Inside a humanoid robot's chest, on its left, one part holds the edges of two body shells and a loudspeaker.

- Datum: the lower of two screws in a 4 mm steel plate that faces forward. The second screw is 24 mm above it. Both are 4.2 × 16 tapping screws that come through the plate from behind. The plate ends 9 mm left of them.
- Loudspeaker: faces left. The back of its 52 mm square flange lies 22 mm left, 40 mm forward and 67 mm below the datum. The basket is 47 mm across; four 2.9 mm tapping screws sit on a 42 mm square. 105 g.
- Shells, 4 mm thick: one 3.5 × 13 tapping screw each, square to the wall. Their inner faces are met 32 mm left and 14 mm up, one 86 mm forward and one 44 mm back. There the front wall faces 38° forward of left and 13° down, the back wall 39° back of left and 11° down.
- Someone may lean on the front shell's edge with 30 N, inward.
- 60 needed yearly, indoors.

Three jobs at odd angles in one piece, 60 times a year: that is a printed part. ABS is stiff enough and holds tapping screws.

A foot 30 mm wide, 40 mm high and 15 mm deep sits against the steel plate. From it a bar, 12 mm thick and 24 mm high, runs forward and back to the shells. At each end a round boss of 11 mm turns square to its shell and stops 0.35 mm short of it, so the screw draws the shell home.

Below the bar hangs a 7 mm plate with a 48 mm hole for the loudspeaker.

The foot is the weak place. A 30 N lean at 86 mm is 2.6 N m, and the foot's inner edge is only 8 mm from the screws, so each pulls about 160 N. Each has 12 mm of thread in the plastic, in pilot holes 15 mm deep.

CAD program (CadQuery, mm):

```python
"""Side bracket left. Origin on the floor under the robot's axis; x points to its left, y to its back, z up.
The brief's datum, on the steel plate's front face, is at (86, 20, 1052)."""

import math
import cadquery as cq

HALVES = FRONT, BACK = -1, 1
Z = cq.Vector(0, 0, 1)
TORSO_BOTTOM = 915
TORSO_TOP = 1334
TORSO_WALL = 4
SHELL_DRAFT = 2.5
TORSO_ROWS = [(TORSO_BOTTOM, 127, 98, 98, 2.5), (950, 128, 99, 99, 2.5), (1020, 133, 103, 102, 2.6), (1090, 146, 110, 105, 2.8), (1150, 156, 115, 107, 3),
              (1200, 161, 115, 107, 3.1), (1270, 161, 105, 101, 3.1), (1300, 156, 90, 90, 2.9), (1316, 140, 73, 74, 2.6), (1326, 108, 55, 56, 2.3), (TORSO_TOP, 58, 30, 30, 2)]
SHELL_SCREW_ANGLE, SHELL_SCREW_Z = 54, 1065
COLUMN = 40
BRACKET_X, BRACKET_BOLTS, SPEAKER_Y, SPEAKER_Z, SPEAKER_BOLTS = 108, [(86, 1052), (86, 1076)], -20, 985, 42
PILOT = {2: 1.6, 2.9: 2.3, 3.5: 2.8, 4.2: 3.3}


def sin(degrees):
    return math.sin(math.radians(degrees))


def cos(degrees):
    return math.cos(math.radians(degrees))


def block(x, y, z):
    """A box between two values on each axis."""
    size = [span[1] - span[0] for span in (x, y, z)]
    return cq.Workplane("XY", origin=(x[0], y[0], z[0])).box(*size, centered=False)


def eased(rows, at):
    """The other columns of rows at that value of the first, on curves that never overshoot."""
    k = max(i for i in range(len(rows) - 1) if i == 0 or rows[i][0] <= at)

    def rate(i, c):
        return (rows[i + 1][c] - rows[i][c]) / (rows[i + 1][0] - rows[i][0])

    def slope(i, c):
        before, after = rate(max(i - 1, 0), c), rate(min(i, len(rows) - 2), c)
        return 2 * before * after / (before + after) if before * after > 0 else 0

    h = rows[k + 1][0] - rows[k][0]
    t = (at - rows[k][0]) / h
    return [(1 + 2 * t) * (1 - t) ** 2 * rows[k][c] + t * (1 - t) ** 2 * h * slope(k, c) + t * t * (3 - 2 * t) * rows[k + 1][c] + t * t * (t - 1) * h * slope(k + 1, c)
            for c in range(1, len(rows[0]))]


def oval(angle, fullness):
    """A point of the unit superellipse: across, and toward the front or back."""
    r = (abs(sin(angle)) ** fullness + abs(cos(angle)) ** fullness) ** (-1 / fullness)
    return r * sin(angle), r * cos(angle)


def torso_skin(half, angle, z):
    wide, front, back, fullness = eased(TORSO_ROWS, z)
    u, v = oval(angle, fullness)
    deep = v * (front if half == FRONT else back)
    return cq.Vector(u * (wide - deep * sin(SHELL_DRAFT)), half * deep, z)


def normal(half, angle, z, turn=0.5):
    across = torso_skin(half, angle + turn, z) - torso_skin(half, angle - turn, z)
    up = torso_skin(half, angle, z + 0.5) - torso_skin(half, angle, z - 0.5)
    n = across.cross(up).normalized()
    p = torso_skin(half, angle, z)
    return n if n.dot(cq.Vector(p.x, p.y, 0)) > 0 else n * -1


def boss_plane(half):
    """The end of a shell screw's boss, inside the torso wall, its z pointing out and its x level."""
    n = normal(half, SHELL_SCREW_ANGLE, SHELL_SCREW_Z)
    end = torso_skin(half, SHELL_SCREW_ANGLE, SHELL_SCREW_Z) - n * (TORSO_WALL + 0.35)
    return cq.Plane(origin=end, xDir=Z.cross(n), normal=n)


def make_side_bracket():
    """Holds both torso shells and a loudspeaker"""
    bosses = [boss_plane(half) for half in HALVES]
    bracket = (
        block((BRACKET_X - 7, BRACKET_X), (SPEAKER_Y - 29, SPEAKER_Y + 29), (SPEAKER_Z - 29, SHELL_SCREW_Z))
        .union(block((BRACKET_X - 12, BRACKET_X), (-60, 57), (SHELL_SCREW_Z - 12, SHELL_SCREW_Z + 12)))
        .union(block((BRACKET_BOLTS[0][0] - 8, BRACKET_X), (COLUMN / 2 - 15, COLUMN / 2), (BRACKET_BOLTS[0][1] - 8, BRACKET_BOLTS[1][1] + 8)))
    )
    for plane in bosses:
        bracket = bracket.union(cq.Workplane(plane).circle(11 / 2).extrude(-24))
    for plane in bosses:
        bracket = bracket.cut(cq.Workplane(plane).circle(PILOT[3.5] / 2).extrude(-12))

    bolts = cq.Workplane("XZ", origin=(0, COLUMN / 2, 0)).pushPoints(BRACKET_BOLTS).circle(PILOT[4.2] / 2).extrude(15)
    speaker = cq.Workplane("YZ", origin=(BRACKET_X, SPEAKER_Y, SPEAKER_Z))
    opening = speaker.circle(48 / 2).extrude(-10)
    screws = speaker.rarray(SPEAKER_BOLTS, SPEAKER_BOLTS, 2, 2).circle(PILOT[2.9] / 2).extrude(-10)
    return bracket.cut(bolts).cut(opening).cut(screws)


result = make_side_bracket()
```
